A bare 0.3 mm platinum wire runs along the floor of a buffer trough and is wound round a post at its end; it needs a cover that keeps fingers and cleaning brushes off it but lets current and gas bubbles through. Three posts stand in line at 134 mm pitch, each 8 mm high and tapering from 3.0 mm at the foot to 2.8 mm at the top, and the cover must hold on them without tools and pull off for cleaning. It lies in Tris buffer at up to 45 °C and is washed in mild detergent; each cell has three such runs of wire to cover, so 6,000 are needed a year.

An upside-down channel covers the wire from above and both sides while its open underside drops over the posts. I mould it in polycarbonate, which tolerates the buffer and detergent. It is 280 mm long, so it ends 6 mm beyond the centres of the outer posts, and 10 mm wide, with 1.8 mm walls that leave 6.4 mm inside for posts and windings.

Slots 2 mm wide at 4 mm pitch let current and gas out but no finger in. They are cut 3 mm down from the top, so they also open the upper edge of both legs and bubbles can't collect under the roof.

Three 2.82 mm holes in the roof grip the post tops. There the posts measure 2.80 to 2.85 mm, so the holes grip only at their lower edge, with 0.025 mm of interference. Each post then takes about 10 N to pull off, some 30 N for the whole guard, with 11 MPa round the holes. Posts and roof are both solid polycarbonate, so a little less hole holds far too hard: at 2.75 mm the interference would be 0.05 to 0.1 mm, each post would take about 100 N, and some 40 MPa round the holes would invite cracks in detergent. The mould's core pins can be ground down if the first guards sit loose. The guard is 8 mm high, level with the posts, so nothing sticks out.

The part in build123d (millimetres):

```python
"""Electrode guard. A slotted channel that keeps fingers and brushes off the platinum; it is pushed onto three posts, and pulls off for cleaning."""

from build123d import *

DRAFT, LEAN = 1, 0.6  # draft angles in degrees; LEAN is only the default in drafted(), and this part uses DRAFT throughout
RIB = 1.8
SIDES = (1, -1)
POST_X = 134
GUARD_X, GUARD_WIDTH, GUARD_HIGH, GUARD_PITCH, GUARD_SLOTS, GUARD_HOLE = 140, 10, 8, 4, 31, 2.82


def level(h, way=1):
    """A level plane that looks up (1) or down (-1)."""
    return Plane((0, 0, h), x_dir=(1, 0, 0), z_dir=(0, 0, way))


def span(x0, x1, y0, y1, radius=0, mode=Mode.ADD):
    """A rectangle by its edges, in the open sketch."""
    with Locations(((x0 + x1) / 2, (y0 + y1) / 2)):
        if radius:
            RectangleRounded(abs(x1 - x0), abs(y1 - y0), radius, mode=mode)
        else:
            Rectangle(abs(x1 - x0), abs(y1 - y0), mode=mode)


def drafted(x0, x1, y0, y1, h0, h1, radius=0, blend=0, taper=LEAN):
    """A block that narrows from its outline at h0 to its far end at h1."""
    way = 1 if h1 > h0 else -1
    with BuildPart() as block:
        with BuildSketch(level(h0, way)):
            span(x0, x1, way * y0, way * y1, radius)
        extrude(amount=abs(h1 - h0), taper=taper)
        if blend:
            fillet(block.edges().group_by(Axis.Z)[-1 if h1 > h0 else 0], blend)
    return block.part


def guard_channel():
    half = GUARD_WIDTH / 2 - RIB
    return drafted(-GUARD_X - 1, GUARD_X + 1, -half, half, 0, GUARD_HIGH - RIB, taper=DRAFT)


with BuildPart() as guard:
    add(drafted(-GUARD_X, GUARD_X, -GUARD_WIDTH / 2, GUARD_WIDTH / 2, 0, GUARD_HIGH, taper=DRAFT))
    add(guard_channel(), mode=Mode.SUBTRACT)
    with BuildSketch(level(GUARD_HIGH, -1)):
        with Locations(*[(i * POST_X / 2, 0) for i in SIDES]):
            with GridLocations(GUARD_PITCH, 0, GUARD_SLOTS, 1):
                Rectangle(GUARD_PITCH / 2, GUARD_WIDTH + 2)
    extrude(amount=3, taper=2 * DRAFT, mode=Mode.SUBTRACT)
    with BuildSketch():
        with GridLocations(POST_X, 0, 3, 1):
            Circle(GUARD_HOLE / 2)
    extrude(amount=GUARD_HIGH, mode=Mode.SUBTRACT)

result = guard.part
```
